- Two lift-off doors close the front of a supply cabinet 1110 mm wide. This part carries them at the bottom and keeps their lower edges from swinging out.
- Doors: each 552 wide, 20 deep and about 105 N. Their lower edge is 150 above the floor, and its front corner is rounded to 3.
- Frame: a 40 mm stainless tube runs across behind the doors, from 140 to 180 up. Its front face lies in the plane of the doors' backs.
- The doors come off by hand, up and forward at 30 degrees from upright, without tools. Hooks at the top lead them the same way.
- Spilled cleaner and water may run over it.
- One a cabinet, 12 a year.

The doors' own weight can do the locking. A shelf 20 deep carries them, and a lip 16 long stands up in front, leaning out 30 degrees. A door that is pulled at the bottom has to climb the lip, so its weight brings it back. A door that is lifted slides out along the same slope, in step with the hooks.

It is one strip of 304, 3 mm thick, with a single bend. The inside radius is 3, like the door's corner, so the door sits down into it. Both doors weigh 210 N. They are folded from sheet and have nearly all their weight in their faces, so they bear close to the bend, 17 mm from the tube, which stresses the strip by 2.2 MPa. The thickness is there for the long edge weld to the tube, not for the load.

The length is 1098, which stops 6 mm short of the cabinet's sides. Laser and brake make it, and it is passivated with the frame.

CAD program (FreeCAD, mm):

```python
"""Door ledge."""

import math
import FreeCAD as App
import Part
from FreeCAD import Vector

SUPPLY_W = 1110
SUPPLY_DOOR_T = 20
LEDGE_T = 3
LEDGE_LIP = 16
LEDGE_LEAN = 30


def polar(radius, angle):
    """A vector in the YZ plane, its angle in degrees from +Y."""
    a = math.radians(angle)
    return Vector(0, radius * math.cos(a), radius * math.sin(a))


def make_door_ledge():
    """The lift-off doors stand on it; their weight keeps them behind its leaning lip.

    X runs from the cabinet's middle, Y backward from the doors' faces, and Z up from the shelf's top, 150 above the floor."""
    half = SUPPLY_W / 2 - 6
    r = LEDGE_T  # inside radius of the bend
    back = 180 + LEDGE_LEAN  # direction square to the lip, away from the doors
    centre = Vector(0, r * math.tan(math.radians(90 - LEDGE_LEAN) / 2), r)

    # Section of the sheet, from the rear edge at the tube (here called front) round the bend to the lip and back
    front = Vector(0, SUPPLY_DOOR_T, 0)
    front_low = Vector(0, SUPPLY_DOOR_T, -LEDGE_T)
    lip = polar(LEDGE_LIP, 90 + LEDGE_LEAN)
    lip_back = lip + polar(LEDGE_T, back)
    inner = [centre + polar(r, a) for a in (270, (270 + back) / 2, back)]
    outer = [centre + polar(r + LEDGE_T, a) for a in (back, (270 + back) / 2, 270)]

    section = Part.Wire([
        Part.LineSegment(front, inner[0]).toShape(),
        Part.Arc(*inner).toShape(),
        Part.LineSegment(inner[2], lip).toShape(),
        Part.LineSegment(lip, lip_back).toShape(),
        Part.LineSegment(lip_back, outer[0]).toShape(),
        Part.Arc(*outer).toShape(),
        Part.LineSegment(outer[2], front_low).toShape(),
        Part.LineSegment(front_low, front).toShape(),
    ])
    section.translate(Vector(-half, 0, 0))
    return Part.Face(section).extrude(Vector(2 * half, 0, 0))


result = make_door_ledge()
Part.show(result)
```
